A thumb rocker opens the release valve of an egg lifter. Design the pin it turns on; 2,000 a year.

From the outer face of the left lug: lug 0 to 3 mm, rocker between 3 and 11.4 mm, second lug to 14.4 mm. All are plastic and all have 4.8 mm holes in line.

The rocker tilts 14° at every release. Allow 50 N for a hard thumb. The pin must not squeeze the lugs together, or the rocker will stick. Farm staff must be able to remove it with ordinary hand tools, and it must not work loose. The tool is wet most of the day.

Squeezing the lugs is the main risk, so the pin is made slightly longer than the stack: 14.6 mm under the head against 14.4. An M3 screw with a locking patch seats on the pin's end and leaves 0.2 mm of end play at any torque.

The shank is 4.6 mm, 0.2 mm under the holes. It has a 7 mm head, 1.2 thick, at one end and an M3 thread, 7.5 deep, at the other. Around the thread 9.5 mm² of steel remain, so 50 N shared by two lugs gives under 3 MPa in shear. Bending is the harder load: even with the whole thumb force at mid-span, 25 N at 5.7 mm from the middle of each lug, on a section modulus of 7.8 mm³, gives 18 MPa. The steel yields at about 200 MPa.

A smooth pin would turn with its screw. The head therefore has a 2.5 mm hexagon socket, 3 mm deep, for a key. One 2.5 mm hole runs right through: it is the tapping size for M3 and also the pilot for broaching the hexagon.

Stainless 303 resists the wet and turns freely from bar. The ends are chamfered 0.3 mm for easy entry.

The model, in CadQuery:

```python
"""Pivot pin. z = 0 is under the head, which has a hexagon socket; the far end is tapped M3."""

import cadquery as cq

LUG_GAP = 8.4
LUG_T = 3
PIVOT_HOLE = 4.8
PIN_D, PIN_HEAD_D, PIN_HEAD_H = PIVOT_HOLE - 0.2, 7, 1.2
PIN_L = LUG_GAP + 2 * LUG_T + 0.2
M3 = 3
M3_DRILL = 2.5
PIN_THREAD_L = 7.5
PIN_CHAMFER, PIN_KEY, PIN_SOCKET_L = 0.3, 2.5, 3  # a key in the head holds the pin while its screw is driven

drill = M3_DRILL / 2
section = [
    (drill, -PIN_HEAD_H),
    (PIN_HEAD_D / 2 - PIN_CHAMFER, -PIN_HEAD_H),
    (PIN_HEAD_D / 2, PIN_CHAMFER - PIN_HEAD_H),
    (PIN_HEAD_D / 2, 0),
    (PIN_D / 2, 0),
    (PIN_D / 2, PIN_L - PIN_CHAMFER),
    (PIN_D / 2 - PIN_CHAMFER, PIN_L),
    (M3 / 2, PIN_L),
    (M3 / 2, PIN_L - PIN_THREAD_L),
    (drill, PIN_L - PIN_THREAD_L),
]
pin = cq.Workplane("XZ").polyline(section).close().revolve(360, (0, 0), (0, 1))
socket = (
    cq.Workplane("XY")
    .workplane(offset=-PIN_HEAD_H)
    .polygon(6, PIN_KEY + 0.04, circumscribed=True)
    .extrude(PIN_SOCKET_L)
    .rotate((0, 0, 0), (0, 0, 1), 30)
)

result = pin.cut(socket)
```
